A monkey's seat needs a see-through front door that it cannot force. Measure across from the seat's middle and up from its foot. The side walls are 10 mm thick, with outer faces at ±110 mm and tops at 328; the floor's top is at 66. A continuous hinge on the left has its pin at 113, and its leaf takes five M4 screws at 99, from 105 to 305 high in steps of 50. A key latch is fixed inside, centred 76 to the right and 305 up: its 14 mm barrel looks out through the door, and two M4 screws sit 14 mm either side. An 8.5 mm screw head stands 5 mm out of the right wall's front edge, 105 out and 275 up. The shut door must hold it against 240 N outward, or the walls spread off the latch. Five a year.

To see the animal and resist its blows, the door is 10 mm polycarbonate, routed from sheet. It spans 69 to 328 mm in height: 3 mm above the floor, and level with the walls.

The right wall's screw head enters an upright slot, 9.5 mm wide and 14 mm high. Sideways it has 0.5 mm each way, so the door ties the wall before it moves far. Up and down it has 2.75 mm, which forgives the hinge's setting.

The outward pull bears on the strip beyond the slot. If the door ended flush with the wall, that strip would be a quarter of a millimetre wide. I carry the edge out to 113 mm, which leaves 3.25 mm. The head reaches only 5 mm into the door, so I count only that depth of the strip: 5 × 3.25² / 6 = 8.8 mm³. As a beam 14 mm long with held ends, it sees 240 × 14 / 8 / 8.8 = 48 MPa, under polycarbonate's yield of about 60.

The hinge screws go into M4 threads in the door itself, so no nuts stand inside. The latch gets a 14.5 mm hole for its barrel and two 4.5 mm screw holes. Corners have a 3 mm radius.

The model, in build123d:

```python
"""Door, lying on its inner face: x runs from the seat's middle toward its left, y up from its foot, and z outward."""

import math
from collections import namedtuple
from build123d import *

Z = Vector(0, 0, 1)
PITCH = {3: 0.5, 4: 0.7, 5: 0.8, 6: 1, 8: 1.25, 10: 1.5, 12: 1.75}  # ISO metric coarse
SINK = {3: 6.8, 5: 11.3}  # countersinks for ISO 10642 heads
Holes = namedtuple("Holes", "kind d depth along spots")
CLEAR = {3: 3.4, 4: 4.5, 5: 5.5, 6: 6.6, 8: 9}


def pairs(x, *ys):
    return [(side * x, y) for y in ys for side in (1, -1)]


def down(kind, d, spots, top, depth=None):
    """Holes from the face z = top, through to z = 0 unless a depth is given."""
    return Holes(kind, d, depth or top, -Z, [(x, y, top) for x, y in spots])


PANEL_T, WALL_X = 10, 100
WALL_FRONT = -215
WALL_H = 328
CHAIR_FRONT = WALL_FRONT - PANEL_T
WALL_MID = WALL_X + PANEL_T / 2
WALL_OUT = WALL_X + PANEL_T
DOOR_HS = (69, WALL_H)
DOOR_EDGE = -113
HINGE_SCREW_HS = (105, 155, 205, 255, 305)
LOCK_H = 305
HINGE_AT, HINGE_SCREW_OFF = (WALL_OUT + 3, CHAIR_FRONT - 3), (14, 28)  # the screws' distance from the pin on door and wall
LATCH_X = -76
LATCH_BARREL = 14
LATCH_SCREWS = pairs(14, 0)
PEG_H, PEG_SLOT = LOCK_H - 30, (14, 9.5)
DOOR_HOLES = [down("tap", 4, [(HINGE_AT[0] - HINGE_SCREW_OFF[0], h) for h in HINGE_SCREW_HS], PANEL_T), down("drill", CLEAR[4], [(LATCH_X + x, LOCK_H + h) for x, h in LATCH_SCREWS], PANEL_T)]


def outline(corners, grow=0):
    """A face within corners (x, y, radius), listed anticlockwise; grow moves all sides outward, or each by its own amount."""
    count = len(corners)
    grow = grow if isinstance(grow, list) else [grow] * count
    points = [Vector(c[0], c[1]) for c in corners]
    ways = [(points[(k + 1) % count] - points[k]).normalized() for k in range(count)]
    bends = []
    for k, corner in enumerate(corners):
        before, after = ways[k - 1], ways[k]
        sine = before.cross(after).Z
        tip = points[k] + (before * grow[k] - after * grow[k - 1]) / sine
        radius = corner[2] + math.copysign(1, sine) * (grow[k - 1] + grow[k]) / 2 if len(corner) > 2 and corner[2] else 0
        half = abs(math.atan2(sine, before.dot(after))) / 2
        reach, inward = radius * math.tan(half), (after - before).normalized()
        bends.append((tip - before * reach, tip + inward * (radius / math.cos(half) - radius), tip + after * reach))
    edges = []
    for k, (start, middle, end) in enumerate(bends):
        if (end - start).length > 1e-6:
            edges.append(Edge.make_three_point_arc(start, middle, end))
        if (bends[(k + 1) % count][0] - end).length > 1e-6:
            edges.append(Edge.make_line(end, bends[(k + 1) % count][0]))
    face = Face(Wire(edges))
    return face if face.normal_at().Z > 0 else -face


def oblong(x0, x1, y0, y1, radius=0):
    return outline([(x0, y0, radius), (x1, y0, radius), (x1, y1, radius), (x0, y1, radius)])


def drill(groups):
    """Cuts groups of holes in the piece that is being built."""
    hanging = dict(align=(Align.CENTER, Align.CENTER, Align.MAX), mode=Mode.SUBTRACT)
    for kind, d, depth, along, spots in groups:
        with Locations(*[Plane(spot, z_dir=-along) for spot in spots]):
            Cylinder((CLEAR[d] if kind == "sink" else d) / 2, depth, **hanging)
            if kind == "blind tap":
                Cylinder((d - PITCH[d]) / 2, depth + 3 * PITCH[d], **hanging)
            if kind == "blind ream":
                Cylinder(round(d - 0.2, 1) / 2, depth + 0.5, **hanging)
            if kind == "sink":
                Cone(CLEAR[d] / 2, SINK[d] / 2, (SINK[d] - CLEAR[d]) / 2, **hanging)


with BuildPart() as door:
    with BuildSketch():
        add(oblong(DOOR_EDGE, WALL_OUT, *DOOR_HS, 3))
        with Locations((-WALL_MID, PEG_H)):
            SlotOverall(*PEG_SLOT, rotation=90, mode=Mode.SUBTRACT)
    extrude(amount=PANEL_T)
    drill([*DOOR_HOLES, down("drill", LATCH_BARREL + 0.5, [(LATCH_X, LOCK_H)], PANEL_T)])

result = door.part
```
